Two gearmotors face each other across one axle of a small indoor robot, and this piece fills the 59 mm between their gearboxes, ties them together and takes the ends of their screws. Measured in mm from the axle's middle, M3 screws come in from each side at 6.15 inward (toward the robot's centre) and 20.95 up, and at 19.55 inward and 9.7 up; they reach 5 past the gearbox face, pull with 250 N each and are undone for repairs, and each gearbox is a band 23 wide that rises inward from the axle at 50°. Each wheel, centred 64 out, brings 3.7 N up and, at the floor 32.5 below, 2.1 N sideways, while a battery plug hangs down to 23.4 up, 5 to 13 inward and 3 to 11 off the centreline; 600 are needed a year.

Repairs call for metal threads, so brass M3 inserts 4 mm long sit flush in end plates 4.5 mm thick, where they bear on the gearboxes. The lower insert keeps a wall of 1.9 mm behind it.

A solid block would hit the battery plug. Between the end plates there is therefore only a face 13.7 mm high and 2.4 thick, and wedge-shaped gussets leave 27 mm open in the middle.

Alone under the wheel's forces, the face, 21 mm above the axle, would see 3.7 x 35 + 2.1 x 54 = 243 N mm. The face leans 25°, so part of this bends it flat: 220 / 75 + 103 / 13 = 11 MPa. PLA bears that along its layers, so it is printed on its face, with plates and gussets rising from the bed.

Chamfers of 0.5 mm lead it in between the gearboxes. Heels that stand out 1 mm at each end stop it on their lower edges, which lines the holes up across the gearboxes; along them it is slid by hand until the screws enter.

CAD program (FreeCAD, mm):

```python
"""Cross brace, as printed: its face lies on z = 0, x runs down the face from its upper edge, and y = 0 is the axle's middle.

In place, that upper edge lies 8.5 outward of the axle and 27.5 above it.
"""

import math
import FreeCAD as App
import Part
from FreeCAD import Vector

WHEEL_D = 65
WHEELBASE = 129
AXLE_Z = WHEEL_D / 2
DECK_W = 101
LEG_ANGLE = 50
LEG_T = 3
LEG_INSIDE = DECK_W / 2 - LEG_T
BRACE_TOP_X, BRACE_TOP_Z, BRACE_BOTTOM_Z = 73, 60, 37
BRACE_BACK_X = 41
BRACE_LEAN, BRACE_FACE_H, BRACE_FLAT = 25, 13.7, 13.5
BRACE_FACE_T, BRACE_END_T, BRACE_GAP, GUSSET_DEPTH = 2.4, 4.5, 27, 21
INSERT_D = 4
BRACE_LEAD_IN, HEEL_H = 0.5, 1  # the brace springs in between the gearboxes until its heels meet them
BOX_W = 23
BOX_T = 18
MOUNT_X = 20
MOUNT_PITCH = 17.5
BRACE_W = 2 * (LEG_INSIDE - BOX_T)


def sin(degrees):
    return math.sin(math.radians(degrees))


def cos(degrees):
    return math.cos(math.radians(degrees))


def tan(degrees):
    return math.tan(math.radians(degrees))


def on_leg(s, n):
    """x from the robot's middle and z from the floor, for a point that lies s up a front gearbox from the axle and n across it."""
    return WHEELBASE / 2 - s * cos(LEG_ANGLE) + n * sin(LEG_ANGLE), AXLE_Z + s * sin(LEG_ANGLE) + n * cos(LEG_ANGLE)


def leg_s(z, n):
    """How far up the gearbox the line n reaches the height z."""
    return (z - AXLE_Z - n * cos(LEG_ANGLE)) / sin(LEG_ANGLE)


def pair(x, pitch):
    return [(x, pitch / 2), (x, -pitch / 2)]


def on_brace(x, z):
    dx, dz = x - BRACE_TOP_X, z - BRACE_TOP_Z
    return dx * sin(BRACE_LEAN) - dz * cos(BRACE_LEAN), -dx * cos(BRACE_LEAN) - dz * sin(BRACE_LEAN)


def prism(points, width):
    """An outline of (x, z) points, extruded to the given width about y = 0."""
    corners = [Vector(x, -width / 2, z) for x, z in points]
    return Part.Face(Part.makePolygon(corners + corners[:1])).extrude(Vector(0, width, 0))


shoulder_x = BRACE_TOP_X - BRACE_FLAT
back_top = on_brace(BRACE_BACK_X, BRACE_TOP_Z - (shoulder_x - BRACE_BACK_X) * tan(BRACE_LEAN))
foot_depth = (BRACE_TOP_Z - BRACE_FACE_H * cos(BRACE_LEAN) - BRACE_BOTTOM_Z) / sin(BRACE_LEAN)
screws = [on_brace(*on_leg(s, n)) for s, n in pair(MOUNT_X, MOUNT_PITCH)]
inside = BRACE_W / 2 - BRACE_END_T

brace = prism([(0, 0), (BRACE_FACE_H, 0), (BRACE_FACE_H, foot_depth), on_brace(BRACE_BACK_X, BRACE_BOTTOM_Z), back_top,
               on_brace(shoulder_x, BRACE_TOP_Z)], BRACE_W)
for x, z in screws:
    brace = brace.cut(Part.makeCylinder(INSERT_D / 2, BRACE_W + 2, Vector(x, -BRACE_W / 2 - 1, z), Vector(0, 1, 0)))
face_ends = [e for e in brace.Edges if e.BoundBox.ZMax < 0.001 and e.BoundBox.YLength < 0.001]
brace = brace.makeChamfer(BRACE_LEAD_IN, face_ends)

# Heels, which land on the gearboxes' lower edges
edge = -BOX_W / 2
heel_top = on_leg((on_leg(0, edge)[0] - BRACE_BACK_X) / cos(LEG_ANGLE), edge)
corners = [on_leg(leg_s(BRACE_BOTTOM_Z, edge), edge), (BRACE_BACK_X, BRACE_BOTTOM_Z), heel_top]
heels = prism([on_brace(*corner) for corner in corners], BRACE_W + 2 * HEEL_H)
brace = brace.fuse(heels).removeSplitter()

# Open between the gussets
half = [(BRACE_GAP / 2, BRACE_FACE_T), (inside, GUSSET_DEPTH), (inside, BRACE_W)]
outline = [Vector(-BRACE_W, y, z) for y, z in half + [(-y, z) for y, z in reversed(half)]]
opening = Part.Face(Part.makePolygon(outline + outline[:1])).extrude(Vector(2 * BRACE_W, 0, 0))
brace = brace.cut(opening).removeSplitter()

result = brace
Part.show(result)
```
